The ankle joins a toy robot's left foot to its leg and to a link that keeps the foot level.

- Datum: ankle pin axis at y = 0, z = 0; x = 0 is the leg's middle, +x outward, front −y.
- Ankle pin: 2 mm, across the full width.
- Link pin at y = 18.5, z = 8: a 2 mm shank from outside, with a 1.4 mm tail to be riveted in the inner side. The link runs in the middle, from above.
- The leg surrounds the ankle: inner faces at x = ±6.3. As it swings, y = −4.9 to 24.8 stays free.
- Foot: flat roof, 0.3 mm thick, top at z = −8. It has slots of 2.5 x 0.7 mm at x = −3.7 and −0.1, y = −4.1 and 23.8. The foot is still empty and open below when the two are joined.
- Load: 1.7 N of weight, steps once a second.
- Visible, white, indoors. 50 a year.

Two pins need two side walls, and the foot's slots lie under a front and a rear wall. Together that is a box. I cut it by laser from 0.4 mm DC01, fold it over a mandrel and paint it white.

It is 11.3 mm wide, which leaves 0.65 mm to the leg on each side, and runs from y = −4.3 to 24 so that the swinging leg clears it. The seam is a 0.2 mm gap in the rear wall, between two tabs.

Both side walls rise to an ear round the link pin. The outer ear has a 2.2 mm hole for the shank. The inner one has 1.6 mm for the tail, so the pin's shoulder stops against it and riveting doesn't squeeze the ears together.

Four tabs, 2.2 mm wide, pass through the roof and are folded inward under it. The box's lower edge then sits on the roof and carries the weight.

The model, in build123d:

```python
"""Left ankle. From the ankle pin. Its four tabs are folded under the foot's roof while the foot is still empty."""

import math
from build123d import *

TIN, TIN_R = 0.4, 0.4
LEG_X = 17.1
SEAM_GAP = 0.2
ANKLE_Z = 23
LINK_OFFSET = (18.5, 8)
LINK_EYE_R = 2.4
PIN_HOLE = 2.2
LINK_TAIL = 1.4
ANKLE_W, ANKLE_FRONT, ANKLE_REAR, ANKLE_TOP = 11.3, -4.3, 24, 5
ANKLE_TAB_X = 1.8
ANKLE_TAB_W = 2.2
ANKLE_TAB_L = 2.2
FOOT_X = 15.2
FOOT_TOP = 15
FOOT_T = 0.3
CUT_PLAY = 0.2
TAB_R = 0.2


def polar(r, angle, centre=(0, 0)):
    return centre[0] + r * math.cos(math.radians(angle)), centre[1] + r * math.sin(math.radians(angle))


def bearing(a, b):
    return math.degrees(math.atan2(b[1] - a[1], b[0] - a[0]))


def belt(*discs):
    """The outline of a belt drawn anticlockwise round discs (centre, radius)."""
    pairs = list(zip(discs, discs[1:] + discs[:1]))
    out = [bearing(a, b) - math.degrees(math.acos((ra - rb) / math.dist(a, b))) for (a, ra), (b, rb) in pairs]
    with BuildSketch() as s:
        with BuildLine():
            for k, ((a, ra), (b, rb)) in enumerate(pairs):
                Line(polar(ra, out[k], a), polar(rb, out[k], b))
                if ra:
                    CenterArc(a, ra, out[k - 1], (out[k] - out[k - 1]) % 360)
        make_face()
    return s.sketch


def tab_tip(r, reach, width):
    return min(0.45 * width, reach - r - 0.1)


def folded_tab(t, r, drop, reach, width):
    """A tab that runs down from z = 0 between y = -t and 0, and is folded toward +y at depth drop."""
    with BuildPart() as p:
        with BuildSketch(Plane.YZ) as s:
            Polygon((0, 0), (-t, 0), (-t, -drop - t), (reach, -drop - t), (reach, -drop), (0, -drop), align=None)
            fillet(s.vertices().sort_by_distance((0, -drop, 0))[0], r)
            fillet(s.vertices().sort_by_distance((-t, -drop - t, 0))[0], r + t)
        extrude(amount=width / 2, both=True)
        fillet(p.edges().filter_by(Axis.Z).group_by(Axis.Y)[-1], tab_tip(r, reach, width))
    return p.part


ANKLE_TAB = (TIN, TAB_R, FOOT_T, ANKLE_TAB_L, ANKLE_TAB_W)
ANKLE_TABS = [(FOOT_X - LEG_X + s * ANKLE_TAB_X, y, turn) for s in (1, -1) for y, turn in ((ANKLE_FRONT + TIN, 0), (ANKLE_REAR - TIN, 180))]


def ankle_ear():
    return belt(((LINK_OFFSET[0] - 4.5, ANKLE_TOP), 0), ((LINK_OFFSET[0] + 4.5, ANKLE_TOP), 0), (LINK_OFFSET, LINK_EYE_R))


tab = folded_tab

bottom, ear, lug = FOOT_TOP - ANKLE_Z, ankle_ear(), tab(*ANKLE_TAB)
with BuildPart() as p:
    with BuildSketch(Plane.XY.offset(bottom)):
        with Locations((0, (ANKLE_FRONT + ANKLE_REAR) / 2)):
            RectangleRounded(ANKLE_W, ANKLE_REAR - ANKLE_FRONT, TIN_R + TIN)
            RectangleRounded(ANKLE_W - 2 * TIN, ANKLE_REAR - ANKLE_FRONT - 2 * TIN, TIN_R, mode=Mode.SUBTRACT)
        with Locations((FOOT_X - LEG_X, ANKLE_REAR)):
            Rectangle(SEAM_GAP, 1, mode=Mode.SUBTRACT)
    extrude(amount=ANKLE_TOP - bottom)
    for x in (ANKLE_W / 2 - TIN, -ANKLE_W / 2):
        with BuildSketch(Plane.YZ.offset(x)):
            add(ear)
        extrude(amount=TIN)
    Cylinder(PIN_HOLE / 2, 2 * ANKLE_W, rotation=(0, 90, 0), mode=Mode.SUBTRACT)
    for x, d in ((ANKLE_W / 2, PIN_HOLE), (-ANKLE_W / 2, LINK_TAIL + CUT_PLAY)):
        with Locations((x, *LINK_OFFSET)):
            Cylinder(d / 2, ANKLE_W, rotation=(0, 90, 0), mode=Mode.SUBTRACT)
    with Locations(*[Location((x, y, bottom), (0, 0, turn)) for x, y, turn in ANKLE_TABS]):
        add(lug)

result = p.part
```
